Job: tie the feet of two legs together across a cutting table, and give the thin sheet parts above a seat. There are four in each table, two at the ends and two at the middle, so 400 a year; one design for all.

Set out from the table's centre line (x), the legs' inner face (y, inward) and the floor (z).

- Legs: M8 at x = ±868, z = 128 and 150. Their inside bend starts at x = ±896.
- Sheet parts rest at z = 165 and are held by M5 screws at x = ±127.5, ±427.5 and ±727.5, y = 15. Nobody can reach a nut underneath.
- The floor's edge comes to y = 5, with its top at z = 144.5. Dross must not fall into that gap.

Loads are small: two 7 kg panels, and 200 N along the brace when the machine stops hard.

An upright face for the legs and a level one for the sheet parts make this a plain angle: 50 × 50 × 4 in S235, sawn to 1790, drilled, spot-faced, tapped and powder coated with the threads masked. No folding or welding is needed.

The upright hangs down from the seat. Its 4 mm thickness fits the 5 mm beside the floor with 1 mm to spare. The ledge reaches 50 inward and so roofs the floor's edge by 45 mm against dross.

At 1790 the ends stop 1 mm short of the legs' bends. Four 9 mm holes take the M8 bolts. The upper two would lack a flat seat if only drilled: the root radius of a rolled angle, 7 mm, runs out to 11 mm from the heel, while a 14 mm screw head on a hole 15 mm from the heel reaches in to 8 mm and would ride up 0.7 mm. So these two holes have a 16 mm spot-face on the inner side, which also takes a nut of 15 mm over its corners. It is sunk 0.2 mm into the upright, so that the seat is flat all round, and leaves 3.8 mm under the head. The six M5 holes are tapped straight into the ledge, where 4 mm gives five threads, so no nuts are needed.

The hole pattern is symmetric about the middle, so the same piece serves all four places.

The part in CadQuery (millimetres):

```python
"""Cross brace. Here z = 0 is the top of the seat, 165 above the floor."""

import cadquery as cq

SIDES = (-1, 1)
CLEAR = {3: 3.4, 4: 4.5, 5: 5.5, 6: 6.6, 8: 9, 10: 11}  # ISO 273 medium clearance holes
FRAME_W = 1820
HALF_W = FRAME_W / 2
BOLT_IN = (42, 143)  # bolt columns, from the leg's corner
BRACE_BOLT_Z = (106, 128, 150)  # side braces take the lower two, cross braces the upper two
ANGLE_T = 4
ROOT_R = 7  # inside the corner of a rolled angle
SPOT_FACE_D, SPOT_FACE_SINK = 16, 0.2  # flat seats for the upper bolts, which the root radius would lift
BRACE = 50
CROSS_BRACE_L = 1790
CROSS_BRACE_Z = 165
PANEL_PITCH = 855
PANEL_SCREWS, PANEL_SCREW_IN = (-300, 0, 300), 15
WALL_SCREWS = [s * PANEL_PITCH / 2 + x for s in SIDES for x in PANEL_SCREWS]


def angle_bar(length, ledge, drop):
    """An angle along x with its heel on the axis, the ledge toward +y and the upright down."""
    return (
        cq.Workplane("YZ")
        .polyline([(0, 0), (ledge, 0), (ledge, -ANGLE_T), (ANGLE_T, -ANGLE_T), (ANGLE_T, -drop), (0, -drop)])
        .close()
        .extrude(length / 2, both=True)
        .edges(cq.selectors.NearestToPointSelector((0, ANGLE_T, -ANGLE_T)))
        .fillet(ROOT_R)
    )


length = CROSS_BRACE_L
half_span = HALF_W

result = (
    angle_bar(length, BRACE, BRACE)
    .copyWorkplane(cq.Workplane("XZ", origin=(0, ANGLE_T - SPOT_FACE_SINK, 0)))  # spot-faces, on the inner side
    .pushPoints([(s * (half_span - BOLT_IN[0]), BRACE_BOLT_Z[-1] - CROSS_BRACE_Z) for s in SIDES])
    .hole(SPOT_FACE_D, ROOT_R)
    .copyWorkplane(cq.Workplane("XZ"))
    .pushPoints([(s * (half_span - BOLT_IN[0]), z - CROSS_BRACE_Z) for s in SIDES for z in BRACE_BOLT_Z[1:]])
    .hole(CLEAR[8], ANGLE_T)
    .copyWorkplane(cq.Workplane("XY"))
    .pushPoints([(x, PANEL_SCREW_IN) for x in WALL_SCREWS])
    .hole(5, ANGLE_T)
)
```
